- 12 a year, for a welded field cart that straddles a crop plot.
- One piece serves two places. Two join the shelf's front and rear rails under the deck; two join the front and rear uprights 1530 mm above ground.
- In both places the neighbours are 35 mm square steel tubes with parallel faces 395 mm apart, met at a right angle.
- Under the deck: its top must be flush with the rails, and it takes 200 N anywhere along its length. Fork blades 20 mm wide meet its underside at both ends, each with up to 180 N m over ruts. The front blade's foot covers 35 mm of the tie's length, the rear one's 12 mm, and both run on under the rails, which have 2 mm walls. The rear foot ends 6 mm short of its rail's outer side.
- Between the uprights: up to 600 N of pull along its axis, from an arm that reaches forward at the same height.
- Outdoors in dry weather.

Both places have the same 395 mm gap between the same tubes, so one square-cut length does for all. I use 35 × 35 × 2 mm S235 tube: it lies flush with the rails under the deck, and its full face meets the upright.

As a beam the tie is lightly stressed. At mid-length 200 N gives 200 × 395 / 4 = 19.8 N m, or 8 MPa on a section modulus of 2576 mm³. A fork blade's 180 N m would give 70 MPa if the tie took it all. The 600 N pull on 254 mm² is 2 MPa. The wall is therefore set by the face under the fork blades.

The blade is 20 mm wide on a 35 mm face, so it bears between the tube's sides and bends the face. With the front blade's 35 mm foot, a 1.5 mm face yields at 235 × 1.5² × 35 × (1/2 + 2/√0.43 + 1/0.43) N mm = 109 N m, 71 N m short of the 180 N m if the tie takes it all. The rail takes a share, but I don't count on it. So the tube has a 2 mm wall, whose face holds 193 N m there, 13 N m more than the need.

At the rear I have to count on the rail. On a 12 mm foot even the 2 mm face yields at 235 × 2² × 12 × (35/24 + 2/√0.43 + 12/35/0.43) N mm = 60 N m, which leaves 120 N m to the rail. If I count only the 23 mm of foot that lie centred on the rail, its 2 mm face yields at 235 × 2² × (20 × 1.66/0.34/2 + √(2 × 35 × 23 × 1.66/0.34)) N mm = 129 N m. Together they hold 189 N m, so the rear foot must be welded to the rail as well as to the tie.

Both ends are welded shut, so a 4 mm vent at mid-length lets the hot gas out. With the vent in the middle, the piece can be fitted either end first.

The model, in CadQuery:

```python
"""Side tie. Between front and rear: under the deck over the inner fork blades, and at the top of the rear uprights."""

import cadquery as cq

TUBE, WALL = 35, 2  # square frame tube; a 1.5 mm face would yield under the front fork blade
SHELF_DEEP = 430  # front to rear upright
VENT_D = 4
BLADE_WALL = 2
BEARER_L = SHELF_DEEP - TUBE


def box_tube(w, h, wall, x0, x1):
    """Rectangular tube along x, w across y and h across z."""
    plane = cq.Workplane("YZ", origin=(x0, 0, 0))
    outer = plane.rect(w, h).extrude(x1 - x0).edges("|X").fillet(2 * wall)
    bore = plane.rect(w - 2 * wall, h - 2 * wall).extrude(x1 - x0).edges("|X").fillet(wall)
    return outer.cut(bore)


tube = box_tube(TUBE, TUBE, WALL, 0, BEARER_L)

result = (
    tube.faces("<Y")
    .workplane(centerOption="CenterOfMass")
    .hole(VENT_D, 2 * BLADE_WALL)
)
```
